This body holds the driving camera in the nose of an outdoor tracked robot and is tilted by hand.

- Datum: middle of the tilt axis, camera looking forward.
- Tilt: 31° up to 31° down, between cheeks 47.2 mm apart. An M4 screw on the axis reaches 6 mm in past each cheek. A 0.5 mm spring washer sits on each side.
- A flat wall stands 27 mm behind the axis and runs into the cheeks in bends of 4 mm inner radius.
- Camera module: 30 × 25 mm, 21 deep, then a flange 37 × 25 × 2 with corners of 4.5. Its back sits 15 mm behind the axis and has two M2 threads, 8 mm above and below centre.
- A face plate, 46 × 43 mm, seats 14 mm ahead of the axis; M2.5 screws at 35 × 31 mm.
- Lead: 2.2 mm, out at the back 11 mm to one side, in a rubber bush with an 8 mm neck and a flange 10.5 × 2 mm.
- Splashes, stones, vibration; the camera gives off 4 W.
- 150 a year.

The housing must take stones, carry heat away and hold fine threads, so I mill it from 6061 and anodise it. One deep pocket from the front makes the room; the back is then faced.

The room is 38 by 26 mm, half a millimetre round the module's flange. Its corner radius of 4.5 mm allows a stout cutter at 29 mm depth. Outside it matches the face plate, 46 by 43 mm. That leaves 8.5 mm above and below for the M2.5 threads, and 4 mm at the sides for the M4 pivot threads. The width leaves 0.6 mm to each cheek for the washers, whose friction holds the tilt.

The back lies 18 mm behind the axis, with a 3 mm floor. At 31° of tilt its edge comes to 26 mm, 1 mm short of the wall. The bends beside the wall leave less room: with a square edge, the back's corners would touch them just past 30°, and at 31° they would cut in by 0.1 mm. So the back's outer edge has a 1 mm chamfer all round, which leaves 0.4 mm there; a body 1 mm deeper would still strike the bends.

Inside the floor, a recess 1.6 mm deep takes the bush's 2 mm flange. The module, drawn back by its two screws, squeezes it by 20%, but not all round: the module's back ends 15 mm from the middle, level with the edge of the lead's hole, and the flange reaches 16.25 mm. So the squeeze alone does not seal the lead, and I bed the bush in silicone sealant, and the lead in the bush. The two M2 heads are bedded in it too, as their holes pass through the floor.

CAD program (FreeCAD, mm):

```python
"""Camera housing. The tilt axis is x; the camera looks along z."""

import FreeCAD as App
import Part
from FreeCAD import Vector

THREAD_PITCH = {2: 0.4, 2.5: 0.45, 3: 0.5, 4: 0.7, 5: 0.8, 6: 1}
CORE = {2: 1.6, 2.5: 2.05, 3: 2.5, 4: 3.3, 5: 4.2, 6: 5}
CLEAR = {2: 2.4, 2.5: 2.9, 3: 3.4, 4: 4.5, 5: 5.5, 6: 6.6}
CAMERA_W = 46
CAMERA_H = 43
CAMERA_BACK = 18
CAMERA_FRONT = 14
BACK_BEVEL = 1                       # clears the bends beside the wall at full tilt
FACE_SCREWS, MODULE_SCREWS = (35, 31), ((0, -8), (0, 8))
LEAD_X = 11
LEAD_HOLES = (8, 10.5)
LEAD_RECESS = (11.5, 1.6)
UP, DOWN = Vector(0, 0, 1), Vector(0, 0, -1)


def corners(size):
    return [(i * size[0] / 2, j * size[1] / 2) for i in (-1, 1) for j in (-1, 1)]


def rounded_box(width, height, radius, bottom, top):
    """A box centred on the z axis, its upright edges rounded."""
    box = Part.makeBox(width, height, top - bottom, Vector(-width / 2, -height / 2, bottom))
    upright = [e for e in box.Edges if e.BoundBox.ZLength > (top - bottom) / 2]
    return box.makeFillet(radius, upright)


def drilled(diameter, depth, origin, way=DOWN):
    """A hole from origin, going along way."""
    return Part.makeCylinder(diameter / 2, depth, origin, way)


def tapped(size, depth, origin):
    """A blind thread, drilled three pitches deeper."""
    return [drilled(size, depth, origin),
            drilled(CORE[size], depth + 3 * THREAD_PITCH[size], origin)]


CAMERA_ROOM, CAMERA_FLOOR = (38, 26, 4.5), 3 - CAMERA_BACK

housing = rounded_box(CAMERA_W, CAMERA_H, 3, -CAMERA_BACK, CAMERA_FRONT)
back_edges = [e for e in housing.Edges if abs(e.CenterOfMass.z + CAMERA_BACK) < 0.001]
housing = housing.makeChamfer(BACK_BEVEL, back_edges)
housing = housing.cut(rounded_box(*CAMERA_ROOM, CAMERA_FLOOR, CAMERA_FRONT))

holes = []
for x, y in corners(FACE_SCREWS):
    holes += tapped(2.5, 6, Vector(x, y, CAMERA_FRONT))
# The M2 heads and the lead's bush are bedded in silicone sealant
for places, d in ((MODULE_SCREWS, CLEAR[2]), ([(-LEAD_X, 0)], LEAD_HOLES[0])):
    for x, y in places:
        holes.append(drilled(d, 3, Vector(x, y, -CAMERA_BACK), UP))
holes.append(drilled(*LEAD_RECESS, Vector(-LEAD_X, 0, CAMERA_FLOOR)))
holes.append(drilled(4, CAMERA_W, Vector(CAMERA_W / 2, 0, 0), Vector(-1, 0, 0)))
for hole in holes:
    housing = housing.cut(hole)

result = housing.removeSplitter()
Part.show(result)
```
